The turning part of a servo motor's encoder. It carries a glass disc and must come off the motor shaft for repair without any pull on the glass. Heights are rearward from the motor bracket's face.

- Shaft: 1:10 taper, 10 across at height −3, ending at height 11, with an M4 thread 10 deep in its end, which opens in a 60° centre 5 across.
- Two bearings of 17 bore at heights −2 to 3 and 4 to 9, bonded on under preload. Their inner rings are 19.9 outside.
- Disc: 54 across, bore 16, front face at height 11.2. It is centred by its optical tracks before the glue sets.
- Ring magnet 15 × 10 × 5, front face at height 14, inside a board bore of 18.
- Up to 4,500 rpm, around 100 °C.
- 5,000 a year.

All its working faces are round and share one axis, so I turn it from free-cutting steel bar. Steel also grows with the shaft.

A 1:10 taper centres without play, but it locks itself. The nose therefore has an M5 thread. The M4 centre screw passes through it to draw the hub on. With that screw out, an M5 screw pushes against the rim of the shaft's centre, clear of the M4 thread, and frees the hub, and the glass carries nothing. The tapered bore runs to height 12, 1 mm past the shaft, so the screw always pulls the taper tight.

The bearing seat is 16.98 mm, which leaves a film for the bonding compound. A step 19.5 mm across touches only the rear bearing's inner ring. Behind it a 26 mm flange gives the disc a broad seat. The spigot in the disc's bore is 15.7 mm, so the disc can be shifted until its tracks run true. The 9.94 mm nose carries the magnet.

The model, in FreeCAD:

```python
"""Encoder hub."""

import FreeCAD as App
import Part
from FreeCAD import Vector

COVER_Z = -172
LEAD_IN = 0.5
ENCODER_BEARING = (17, 26, 5, 19.9, 2.4)  # 6803
TAPER_D, TAPER_L, TAPER = 10, 14, 0.1  # the encoder's seat, 1:10
TAPER_Z = -169
GLUE_GAP = 0.03
ENCODER_BEARING_HS = (-2, 4)  # front faces; the outer rings stand back to back on a shoulder in the encoder's housing
HUB_D, HUB_STEP_D, HUB_STEP_T, HUB_FLANGE_D = ENCODER_BEARING[0] - 0.02, 19.5, 0.5, 26
HUB_FRONT_H = -2.5
BACK_OFF = 5  # M5 in the hub's nose: the M4 centre screw passes it, and an M5 screw pushes the encoder off the taper
DISC_H = 11.2
DISC_BORE_D = 16
DISC_PLAY = 0.3  # the disc is centred by its tracks before the glue sets
COUNTER_MAGNET_H, COUNTER_MAGNET = 14, (15, 10, 5)


def turned(profile):
    """The solid of revolution about z of a closed (radius, z) outline."""
    points = [Vector(r, 0, z) for r, z in profile]
    face = Part.Face(Part.makePolygon(points + points[:1]))
    return face.revolve(Vector(0, 0, 0), Vector(0, 0, 1), 360)


TAIL_END_Z = TAPER_Z - TAPER_L
BASE_HUB_H = ENCODER_BEARING_HS[1] + ENCODER_BEARING[2]


def taper_r(height):
    return TAPER_D / 2 - (height - (COVER_Z - TAPER_Z)) * TAPER / 2


HUB_BORE_H = COVER_Z - TAIL_END_Z + 1  # 1 mm clear of the shaft's end, so that the screw draws the taper tight
HUB_END_H = COUNTER_MAGNET_H + COUNTER_MAGNET[2] + 0.4
HUB_NOSE_R, DISC_SEAT_R = COUNTER_MAGNET[1] / 2 - GLUE_GAP, (DISC_BORE_D - DISC_PLAY) / 2
HUB_NOSE_SIDE = [(HUB_NOSE_R - 0.3, HUB_END_H), (HUB_NOSE_R, HUB_END_H - 0.3), (HUB_NOSE_R, COUNTER_MAGNET_H), (DISC_SEAT_R - 0.3, COUNTER_MAGNET_H),
                 (DISC_SEAT_R, COUNTER_MAGNET_H - 0.3), (DISC_SEAT_R, DISC_H), (HUB_FLANGE_D / 2, DISC_H)]
HUB_TAPER_SIDE = [(HUB_D / 2 - LEAD_IN, HUB_FRONT_H), (HUB_D / 2, HUB_FRONT_H + LEAD_IN), (HUB_D / 2, BASE_HUB_H), (HUB_STEP_D / 2, BASE_HUB_H),
                  (HUB_STEP_D / 2, BASE_HUB_H + HUB_STEP_T), (HUB_FLANGE_D / 2, BASE_HUB_H + HUB_STEP_T)]
HUB_BORE = [(taper_r(HUB_FRONT_H) + 0.3, HUB_FRONT_H), (taper_r(HUB_FRONT_H + 0.3), HUB_FRONT_H + 0.3), (taper_r(HUB_BORE_H), HUB_BORE_H)]

hub = turned([(0, HUB_END_H), *HUB_NOSE_SIDE, *HUB_TAPER_SIDE[::-1], *HUB_BORE, (0, HUB_BORE_H)])
hub = hub.cut(Part.makeCylinder(BACK_OFF / 2, HUB_END_H - HUB_FRONT_H + 1, Vector(0, 0, HUB_FRONT_H)))

result = hub
Part.show(result)
```
